The base is the backbone of a small ball screw stage; 2,000 are needed a year. Positions are from its motor-end face, underside and centreline, in mm.

- End plates close both ends, 425 apart. Each brings two M4 screws at ±10, 10 up, and two 3 mm dowels at ±17, 17 up.
- A guide rail, 12 wide and 375 long, starts at 49 with its underside 19.4 up. Fifteen M3 screws, the first at 64, pitch 25, reach 4.5 below it. It must lie straight.
- A bearing bracket stands 20 up. It brings two M4 screws at 29, ±10; two 3 mm dowels at 38.5, ±17, reaching 5.5 down; and an M4 thread at 38.5 on the centreline, served from below.
- The bench offers M4 screws from below, in rows at ±10 with varying spacing. Limit switches bolt along one side.
- A stall puts 1,340 N on the bracket and on the far end plate, 50 up, pushing them apart.
- Low mass matters. Dry indoor use.

Bench screws at any spacing call for continuous slots, and 2,000 bases use 850 m of section a year, enough for an extrusion die. The section is 40 × 20 mm in 6061-T6, with two M4 nut slots above, two below and one in each side. A central void saves mass.

The same die gives the end fixings: two cores tapped M4, 13 mm deep, and corner ports whose upper pair is reamed for the dowels.

An extruded face isn't straight enough for a guide, so a seat 0.6 mm deep is milled for the rail. It is 12.2 mm wide: the rail is pushed against one flank, which sets its line. The wall under the seat is 4 mm thick and takes the M3 threads directly, eight pitches of them.

The bracket's centre screw comes up through an 8 mm hole in the bottom wall, and its head seats inside the void, under 4.6 mm of metal. Clear anodising protects the faces.

CAD program (CadQuery, mm):

```python
"""Base, built along X from its motor-end face, Z up from its underside.

BRACKET_Y, END_Y, RAIL_Y, HEEL_Y and RAIL_HOLES count from the motor's mounting face, PLATE_T before that end.
"""

import cadquery as cq

STROKE = 300
SPAN = STROKE + 82  # clear between bracket and end plate, with some overtravel at each end
AXIS_Z = 50
PLATE_T = 9
BRACKET_Y = 52  # the bracket's carriage side
END_Y = BRACKET_Y + SPAN
EDGE = 0.3  # edge break
M1_6, M2, M2_5, M3, M4 = 1.6, 2, 2.5, 3, 4
PITCH = {M1_6: 0.35, M2: 0.4, M2_5: 0.45, M3: 0.5, M4: 0.7}
CLEARANCE = {M1_6: 1.8, M2_5: 2.9, M3: 3.4, M4: 4.5}
COUNTERBORE = {M2_5: 5.2, M3: 6, M4: 8}
THREAD_MOUTH = 0.2  # countersink beyond a thread
DOWEL_D = 3
DOWEL_FREE = DOWEL_D + 0.02
DOWEL_ROOM = 7
BASE_L, BASE_W, BASE_H = END_Y - PLATE_T, 40, 20
BASE_R = 0.4
SLOT_SIDE = 10
SLOT_MOUTH, SLOT_ROOM, SLOT_LIP, SLOT_STEP, SLOT_DEPTH = 4.5, 8.4, 1.4, 5.3, 7.2  # for M4 square nuts
SLOT_R = 0.8
TOP_WALL, BOTTOM_WALL = 4, 1.5  # the wall under the rail's seat takes its threads
VOID_NECK, VOID_W, VOID_SHOULDER, VOID_WAIST = 8.6, 14, 7.8, 3
CENTRE_LINE = 0.3  # depth of the vee that marks the middle of the top
PORT_SIDE, PORT_Z, PORT_D = 17, 7, 2.5  # corner ports, from the section's middle
CORE_THREAD = 13
CORE_HOLES = [(s * SLOT_SIDE, BASE_H / 2 - AXIS_Z) for s in (-1, 1)]  # about the screw's axis
PLATE_DOWELS = [(s * PORT_SIDE, BASE_H / 2 + PORT_Z - AXIS_Z) for s in (-1, 1)]  # in the upper ports
RAIL_Y = 58
RAIL_W = 12
RAIL_SEAT = 0.6
RAIL_SEAT_W = RAIL_W + 0.2
RAIL_SEAT_R = 5
RAIL_Z = BASE_H - RAIL_SEAT
RAIL_FIRST, RAIL_PITCH, RAIL_COUNT = 15, 25, 15
RAIL_HOLES = [RAIL_Y + RAIL_FIRST + k * RAIL_PITCH for k in range(RAIL_COUNT)]
HEEL_Y = BRACKET_Y - PLATE_T / 2
HEEL_HOLE = (0, BASE_H - AXIS_Z, HEEL_Y - BRACKET_Y)
BRACKET_DOWELS = [(s * PORT_SIDE, *HEEL_HOLE[1:]) for s in (-1, 1)]  # they square the bracket and take its thrust


def tapped_hole(places, d, depth):
    """A countersunk metric thread at each current location."""
    return places.cskHole(d, d + 2 * THREAD_MOUTH, 90, depth)


def seat_hole(places, d, depth, lead_in):
    """A bore with its lead-in at each current location."""
    return places.cskHole(d, d + 2 * lead_in, 90, depth)


def symmetric_bar(side):
    """A bar as long as the base, from the right-hand side of its section."""
    outline = [*side, *[(-x, y) for x, y in reversed(side)]]
    return cq.Workplane("YZ").polyline(outline).close().extrude(BASE_L)


def base_extrusion():
    """The extrusion: six M4 slots, two screw cores, four ports and a void."""
    slot = symmetric_bar([
        (SLOT_MOUTH / 2, -1), (SLOT_MOUTH / 2, SLOT_LIP), (SLOT_ROOM / 2, SLOT_LIP),
        (SLOT_ROOM / 2, SLOT_STEP), (SLOT_MOUTH / 2, SLOT_STEP), (SLOT_MOUTH / 2, SLOT_DEPTH),
    ])
    slot = (
        slot.edges("|X")
        .filter(lambda e: e.Center().z > SLOT_STEP + SLOT_R
                or (e.Center().z > SLOT_LIP + SLOT_R and abs(e.Center().y) > SLOT_MOUTH / 2 + SLOT_R))
        .fillet(SLOT_R)
    )
    void = symmetric_bar([
        (VOID_NECK / 2, BOTTOM_WALL - BASE_H / 2), (VOID_NECK / 2, -VOID_SHOULDER / 2), (VOID_W / 2, -VOID_WAIST / 2),
        (VOID_W / 2, VOID_WAIST / 2), (VOID_NECK / 2, VOID_SHOULDER / 2), (VOID_NECK / 2, RAIL_Z - TOP_WALL - BASE_H / 2),
    ])
    void = void.edges("|X").fillet(BASE_R)

    body = cq.Workplane("YZ", origin=(0, 0, BASE_H / 2)).rect(BASE_W, BASE_H).extrude(BASE_L)
    for y, z, angle in (
        *[(s * SLOT_SIDE, 0, 0) for s in (-1, 1)],
        *[(s * SLOT_SIDE, BASE_H, 180) for s in (-1, 1)],
        *[(s * BASE_W / 2, BASE_H / 2, s * 90) for s in (-1, 1)],
    ):
        body = body.cut(slot.rotate((0, 0, 0), (1, 0, 0), angle).translate((0, y, z)))
    body = (
        body.edges("|X")
        .filter(lambda e: abs(e.Center().y) > BASE_W / 2 - BASE_R or abs(e.Center().z - BASE_H / 2) > BASE_H / 2 - BASE_R)
        .fillet(BASE_R)
        .cut(void.translate((0, 0, BASE_H / 2)))
    )
    return (
        body.copyWorkplane(cq.Workplane("YZ", origin=(0, 0, BASE_H / 2)))
        .pushPoints([(0, BASE_H / 2)])
        .polygon(4, 2 * CENTRE_LINE)
        .cutBlind(BASE_L)
        .pushPoints([(-SLOT_SIDE, 0), (SLOT_SIDE, 0)])
        .circle((M4 - PITCH[M4]) / 2)
        .cutBlind(BASE_L)
        .rarray(2 * PORT_SIDE, 2 * PORT_Z, 2, 2)
        .circle(PORT_D / 2)
        .cutBlind(BASE_L)
    )


base = base_extrusion()

# MGN12 rail
rail_seat = (
    cq.Workplane("XY", origin=(RAIL_Y - PLATE_T - RAIL_SEAT_R, -RAIL_W / 2, RAIL_Z))
    .box(BASE_L, RAIL_SEAT_W, RAIL_SEAT, centered=False)
    .edges("|Z")
    .fillet(RAIL_SEAT_R)
)
base = base.cut(rail_seat)
seat_plane = cq.Workplane("XY", origin=(0, 0, RAIL_Z))
base = tapped_hole(
    base.copyWorkplane(seat_plane).pushPoints([(x - PLATE_T, 0) for x in RAIL_HOLES]), M3, TOP_WALL + 1
)

top = cq.Workplane("XY", origin=(0, 0, BASE_H))
base = seat_hole(
    base.copyWorkplane(top).pushPoints([(HEEL_Y - PLATE_T, y) for y, *_ in BRACKET_DOWELS]),
    DOWEL_FREE, DOWEL_ROOM, EDGE,
)
underside = cq.Workplane(cq.Plane((HEEL_Y - PLATE_T, 0, 0), (1, 0, 0), (0, 0, -1)))
base = (
    base.copyWorkplane(underside)
    .pushPoints([(0, 0)])
    .cboreHole(CLEARANCE[M4], COUNTERBORE[M4], BASE_H / 2)  # the heel screw's head passes the bottom wall
)

for x, way in ((0, -1), (BASE_L, 1)):
    end = cq.Workplane(cq.Plane((x, 0, AXIS_Z), (0, way, 0), (way, 0, 0)))
    base = tapped_hole(base.copyWorkplane(end).pushPoints(CORE_HOLES), M4, CORE_THREAD)
    base = seat_hole(base.copyWorkplane(end).pushPoints(PLATE_DOWELS), DOWEL_FREE, DOWEL_ROOM, EDGE)

result = base
```
